This part joins a drone's carbon boom tube to two folding arms. Datum: boom axis at its hub pivot; x outboard, y sideways, z up.
- Tube: 33 mm outside, 29 bore, ends at x 218. Its cables leave sideways to both arms.
- Cheek plates on z ±17: M4 holes at x 245 and 257.5, y ±19; 4 mm dowels at x 268.5, y ±19. The landing gear hangs on the four lower M4.
- Arms: 33 mm barrels pivoting at x 246, y ±50; they stop open at 74° to the boom.
- Arm locks: a collar covers each barrel 36 to 50 mm from its pivot, with a slot 18.1 high and 4 deep on the outboard side.
- Camera mount on x 275: M4 at y ±11, z −9; cables 11 mm at z −5 and 3.5 mm at y −6.5, z 7.
- Each rotor, 432 mm along its arm: 140 N lift, 5.5 N·m yaw.
- Rain; 200 a year.

The worst case is one rotor at full lift and the other idle. The motor stands 50 + 432 × sin 74° = 465 mm from the boom axis, so the tube sees 65 N·m of torsion. A spigot 28.8 mm across and 32 long is bonded into the tube; the glue carries 1.6 MPa.

I mill the block from 7075-T6, since the arms' stops and the dowel holes that line up the cheeks are then on one piece. It is anodised before it is bonded, since bare 7075 corrodes against carbon in the rain. A 24 mm bore leaves the spigot a 2.4 mm wall and lets the cables in; a 20 mm cross hole lets them out to both arms. The leads bend over the edges of that hole each time an arm folds, and on sharp edges they can chafe through to the metal, so the edges are rounded to 1 mm, inside and out. The bore ends 2 mm beyond the hole, so that the rounding runs all the way round, and 4 mm short of the middle pocket.

A horn beside each arm, 4 mm thick and 18 high, is the open stop. Yaw puts 5.5 / 0.043 = 128 N on it. Its tip is bevelled 2.5 mm above and below to lead the collar on. The wing behind is 22 mm high, so its shoulders end the collar's travel. Pockets right through the block save weight.

The model, in CadQuery:

```python
"""Junction block. Spaces the cheeks and is bonded into the spar; its horns stop the open arms, and their bevelled tips turn the collars true."""

import math
import cadquery as cq

ARM_PIVOT = (246, 50)  # on the boom
ARM_SWEEP = 74  # from the boom's line; the arm folds on to 180
FORK_END = 275
SPAR = (70, 218)
SPAR_BORE = 29
SPAR_LAP = 32
SPAR_GLUE = 0.1
ROOT_BORE = 24
NOSE_HALF, NOSE_WINDOW = 16, (230, 20)  # the junction block reaches the spar; place and size of the cables' way out to the arms
WINDOW_EDGE = 1  # radius on that way's edges, over which the leads bend as an arm folds
CHEEK_Z = 17
BLOCK_SCREWS = [(x, side * 19) for x in (245, 257.5) for side in (-1, 1)]
BLOCK_DOWELS, DOWEL_D = [(268.5, side * 19) for side in (-1, 1)], 4  # they line up the two cheeks
CABLE_WAY = 11  # a hole for cables; its bush is in the camera mount
BLOCK_WAY, COAX_WAY, MOUNT_SCREW = (CABLE_WAY, -5), (3.5, -6.5, 7), (11, -9)  # cable way (size, height); an antenna's coax (size, y, z); camera mount (y, z)
HORN_T, HORN_H, HORN_LEAD = 4, 18, 2.5
WING_Y, WING_H = 41, 22  # beyond WING_Y the block is so high; its shoulders over the horns stop the collars
ARM_COLLAR = 36
ARM_COLLAR_W = 14
ARM_R = 16.5
PITCH = {2: 0.4, 2.5: 0.45, 3: 0.5, 4: 0.7, 5: 0.8, 6: 1, 6.35: 1.27, 8: 0.75}
BOTH = (-1, 1)


def sin(a):
    return math.sin(math.radians(a))


def cos(a):
    return math.cos(math.radians(a))


def both_sides(side):
    """An outline from its half at positive y."""
    return [*side, *[(p[0], -p[1], *p[2:]) for p in side[::-1]]]


def prism(points, start, end):
    """Extrudes an outline through corners (x, y) or (x, y, radius) between two heights."""
    spots, turns = [cq.Vector(p[0], p[1], 0) for p in points], []
    for k, p in enumerate(points):
        here, r = spots[k], p[2] if len(p) > 2 else 0
        if not r:
            turns.append((here,))
            continue
        a, b = (spots[k - 1] - here).normalized(), (spots[(k + 1) % len(spots)] - here).normalized()
        half = a.getAngle(b) / 2
        reach = r / math.tan(half)
        turns.append((here + a * reach, here + (a + b).normalized() * (r / math.sin(half) - r), here + b * reach))
    last = turns[0][-1]
    path = cq.Workplane("XY", origin=(0, 0, start)).moveTo(last.x, last.y)
    for turn in turns[1:] + turns[:1]:
        if (turn[0] - last).Length > 1e-6:
            path = path.lineTo(turn[0].x, turn[0].y)
        if len(turn) == 3:
            path = path.threePointArc((turn[1].x, turn[1].y), (turn[2].x, turn[2].y))
        last = turn[-1]
    return path.close().extrude(end - start)


def plate(size, radius, at):
    """A rounded rectangle as high as the block."""
    return cq.Workplane("XY", origin=(*at, 0)).box(*size, 2 * CHEEK_Z).edges("|Z").fillet(radius)


def bore(at, way, d, depth):
    """A hole's body, from a face that looks that way."""
    return cq.Workplane(cq.Plane(at, normal=way)).circle(d / 2).extrude(-depth)


def tapped(at, way, d, depth):
    """A blind thread, with the tap drill going on three pitches."""
    return bore(at, way, d, depth).union(bore(at, way, round(d - PITCH[d], 2), depth + 3 * PITCH[d]))


def beside_arm(along, outboard):
    """A point of the boom's plan, from the pivot of the arm at positive y."""
    return ARM_PIVOT[0] + along * cos(ARM_SWEEP) + outboard * sin(ARM_SWEEP), ARM_PIVOT[1] + along * sin(ARM_SWEEP) - outboard * cos(ARM_SWEEP)


tip, (window, size) = ARM_COLLAR + ARM_COLLAR_W, NOSE_WINDOW
back = window + size / 2 + 0.5

block = prism(
    both_sides([
        (back, 24, 3),
        (253, 24, 6),
        (*beside_arm(-17, ARM_R), 6),
        beside_arm(ARM_COLLAR, ARM_R),
        beside_arm(ARM_COLLAR, ARM_R + HORN_T),
        (*beside_arm(ARM_COLLAR - 3.5, ARM_R + HORN_T), 2.6),
        (*beside_arm(ARM_COLLAR - 3.5, ARM_R + 8), 1),
        (FORK_END, 46, 10),
    ]),
    -CHEEK_Z,
    CHEEK_Z,
)
block = block.union(prism(both_sides([(SPAR[1], NOSE_HALF), (back, NOSE_HALF, 2.6), (back, 20), (back + 1, 20)]), -NOSE_HALF, NOSE_HALF))
block = block.union(cq.Workplane("YZ", origin=(SPAR[1], 0, 0)).circle(SPAR_BORE / 2 - SPAR_GLUE).extrude(-SPAR_LAP))

root = SPAR[1] - SPAR_LAP
block = block.cut(bore((root, 0, 0), (-1, 0, 0), ROOT_BORE, window + size / 2 + 2 - root))  # ends beyond the cross hole, whose edges can so be rounded all the way
block = block.faces("<X").edges(cq.selectors.RadiusNthSelector(0)).chamfer(0.6)
block = block.cut(bore((window, 24, 0), (0, 1, 0), size, 48))


def on_window(edge):
    middle = edge.positionAt(0.5)
    return edge.geomType() != "LINE" and abs(math.hypot(middle.x - window, middle.z) - size / 2) < 0.01


block = block.edges().filter(on_window).fillet(WINDOW_EDGE)  # inside and out

horn = [beside_arm(ARM_COLLAR - 1, ARM_R), beside_arm(tip, ARM_R), beside_arm(tip, ARM_R + HORN_T - 0.8), beside_arm(tip - 2, ARM_R + HORN_T), beside_arm(ARM_COLLAR - 1, ARM_R + HORN_T)]
for side in BOTH:
    block = block.union(prism([(x, side * y) for x, y in horn], -HORN_H / 2, HORN_H / 2))
    x, y = beside_arm(tip, ARM_R + HORN_T / 2)
    bevel = (
        cq.Workplane("XY")
        .box(HORN_LEAD / cos(45), 2 * HORN_T, HORN_LEAD / cos(45))
        .rotate((0, 0, 0), (0, 1, 0), 45)
        .rotate((0, 0, 0), (0, 0, 1), side * ARM_SWEEP)
    )
    for end in BOTH:
        block = block.cut(bevel.translate((x, side * y, end * HORN_H / 2)))
    block = block.cut(plate((11, 14), 5.2, (267, side * 31)))
    for end in BOTH:
        shoulder = cq.Workplane("XY").box(FORK_END + 10 - back, 2 * ARM_PIVOT[1] - WING_Y, CHEEK_Z - WING_H / 2)
        block = block.cut(shoulder.translate(((back + FORK_END + 10) / 2, side * (WING_Y + 2 * ARM_PIVOT[1]) / 2, end * (WING_H / 2 + CHEEK_Z) / 2)))
    block = block.cut(tapped((FORK_END, side * MOUNT_SCREW[0], MOUNT_SCREW[1]), (1, 0, 0), 4, 9))

block = block.cut(plate((16, 27), 5.2, (254, 0)))  # leaves a 4 mm wall to the bore
block = block.cut(bore((FORK_END, 0, BLOCK_WAY[1]), (1, 0, 0), BLOCK_WAY[0], FORK_END - window - 5))
block = block.cut(bore((FORK_END, *COAX_WAY[1:]), (1, 0, 0), COAX_WAY[0], FORK_END - window - 5))
for at in BLOCK_SCREWS:
    for end in BOTH:
        block = block.cut(tapped((*at, end * CHEEK_Z), (0, 0, end), 4, 11))
for at in BLOCK_DOWELS:
    block = block.cut(bore((*at, CHEEK_Z), (0, 0, 1), DOWEL_D - 0.01, 2 * CHEEK_Z))

result = block
```
